Two halves of a drone's folding arm meet face to face, and this part locks them by hand, without tools. Distances run outward along the arm from the joint face.

The inner half has an M50 x 1.5 outside thread from -22.5 to -14, behind it a run-out groove of 47 to -25.15 and a plain 50 land to -26.5. Both halves are 48.2 in diameter at the joint. They touch on two lands only, above and below, each 20 wide and reaching from 20 off the axis to the rim. At 12 the outer half drops to a 45 barrel, which leaves a shoulder facing outward. A snap ring on the barrel stops anything that slides past 63.

Locked, the joint takes 15 N m of bending in loaded hover and 38 at full thrust. A hand gives about 6 N m. Unlocked, the part stays on the barrel and leaves everything inside 18 free, so that the arm can swing. It must not shake loose in flight. Rain and dust; 1,200 a year.

The thread on one half and the shoulder on the other call for a union nut: it screws onto the first, and its lip, bored 45.1, pulls on the second. With MoS2 paste on thread and lip, friction about 0.085, 6 N m gives roughly 1.3 kN of clamping over the whole joint.

It is turned from aluminium tube, and its thread is anodised too, so that it does not gall. The outside is 54. Where a grip groove lies over the thread, 1.6 mm of wall remains, with a section modulus of 3,200 mm³, so even the full 38 N m gives only 12 MPa. What limits the lock is the joint opening, not the sleeve's strength.

The thread overlaps by 8, so it comes off in 5.3 turns. The sleeve is 43.5 long; against the snap ring it begins at 19.5, clear of the hinge.

A groove in the lip holds an O-ring that rides on the barrel and brakes every turn against vibration. A skirt bored 50.2 covers the thread's inner end. Two shallow grooves mark the grip, and the nose tapers to 48. The band between them has a straight knurl, because 6 N m takes 220 N round the rim, and on a smooth band a wet hand can slip before it gets there. The knurl has 0.8 pitch and is 0.35 deep, so that its ridges stay blunt and the cutter runs out in the grip grooves, which are 0.4 deep. It is cut rather than pressed, so that the thin wall stays round. The knurl leaves 1.55 mm of wall over the relief beside the thread, where 38 N m still gives only 12 MPa.

The part in CadQuery (millimetres):

```python
"""Lock sleeve. A union nut, knurled between its grip grooves: it screws onto the inner half, and its lip draws the outer half's lands against the inner one's.
With MoS2 paste on thread and lip, a hand's 6 N m gives 1.3 kN. That keeps the lands shut under 25 N m, and the sleeve bears
15 more as a tube; loaded hover asks 15 and full thrust 38. The O-ring in its lip brakes it on every turn."""

import math

import cadquery as cq

LEAD_IN = 0.5
SLIP = 0.1  # play of the lip on the barrel
BARREL_D = 45
NOSE_D, SHOULDER_Z = 48.2, 12  # both halves' ends; the sleeve pulls on the outer one's shoulder
THREAD_D = 50
ORING_GROOVE_D = 47.6
ORING_GROOVE_W = 2
ORING_Z = 15
SLEEVE_D, SLEEVE_FROM, SLEEVE_TO, SLEEVE_TAPER, SLEEVE_NOSE_D = 54, -26, 17.5, 5, 48
GRIP_GROOVES, GRIP_GROOVE_D, GRIP_GROOVE_W = (-16, 0), 53.2, 1.1
KNURL_TEETH, KNURL_ROOT_D, KNURL_RIDGE_D = 212, 53.3, 54.1  # 0.8 pitch, cut; its flanks would meet outside the sleeve, so the ridges are blunt
SLEEVE_PLAY, SLEEVE_SKIRT_D, SLEEVE_THREAD, SLEEVE_RELIEF = 0.2, 50.2, (-22, -13), 3.15


def half_section(outside, inside):
    """The sketch that revolves into a turned piece; both contours rise in z."""
    return cq.Workplane("XZ").polyline([(d / 2, z) for d, z in (*outside, *reversed(inside))]).close()


def groove(d0, d1, z, width):
    return cq.Workplane("XY", origin=(0, 0, z)).circle(max(d0, d1) / 2).circle(min(d0, d1) / 2).extrude(width)


def straight_knurl(teeth, root_d, ridge_d, z0, z1):
    """V grooves along z, side by side all round."""
    points = []
    for n in range(2 * teeth):
        r, angle = (root_d, ridge_d)[n % 2] / 2, math.pi * n / teeth
        points.append((r * math.cos(angle), r * math.sin(angle)))
    return cq.Workplane("XY", origin=(0, 0, z0)).circle(ridge_d / 2 + 1).polyline(points).close().extrude(z1 - z0)


SLEEVE_BORE, SLEEVE_LIP = NOSE_D + SLEEVE_PLAY, BARREL_D + SLIP
SLEEVE_OUTSIDE = [(SLEEVE_D - 1, SLEEVE_FROM), (SLEEVE_D, SLEEVE_FROM + LEAD_IN), (SLEEVE_D, SLEEVE_TO - SLEEVE_TAPER),
    (SLEEVE_NOSE_D, SLEEVE_TO)]
SLEEVE_INSIDE = [(SLEEVE_SKIRT_D + 1, SLEEVE_FROM), (SLEEVE_SKIRT_D, SLEEVE_FROM + 1), (SLEEVE_SKIRT_D, SLEEVE_THREAD[0]),
    *((THREAD_D, z) for z in SLEEVE_THREAD), (SLEEVE_BORE, SLEEVE_THREAD[1]), (SLEEVE_BORE, SHOULDER_Z), (SLEEVE_LIP, SHOULDER_Z),
    (SLEEVE_LIP, SLEEVE_TO)]

sleeve = (
    half_section(SLEEVE_OUTSIDE, SLEEVE_INSIDE)
    .revolve(360, (0, 0, 0), (0, 1, 0))
    .cut(groove(SLEEVE_LIP, SLEEVE_SKIRT_D, SLEEVE_THREAD[1], SLEEVE_RELIEF))
    .cut(groove(BARREL_D, ORING_GROOVE_D, ORING_Z - ORING_GROOVE_W / 2, ORING_GROOVE_W))
)
for z in GRIP_GROOVES:
    sleeve = sleeve.cut(groove(GRIP_GROOVE_D, SLEEVE_D + 1, z, GRIP_GROOVE_W))
sleeve = sleeve.cut(
    straight_knurl(KNURL_TEETH, KNURL_ROOT_D, KNURL_RIDGE_D, *(z + GRIP_GROOVE_W / 2 for z in GRIP_GROOVES))  # runs out in both grooves
)

result = sleeve
```
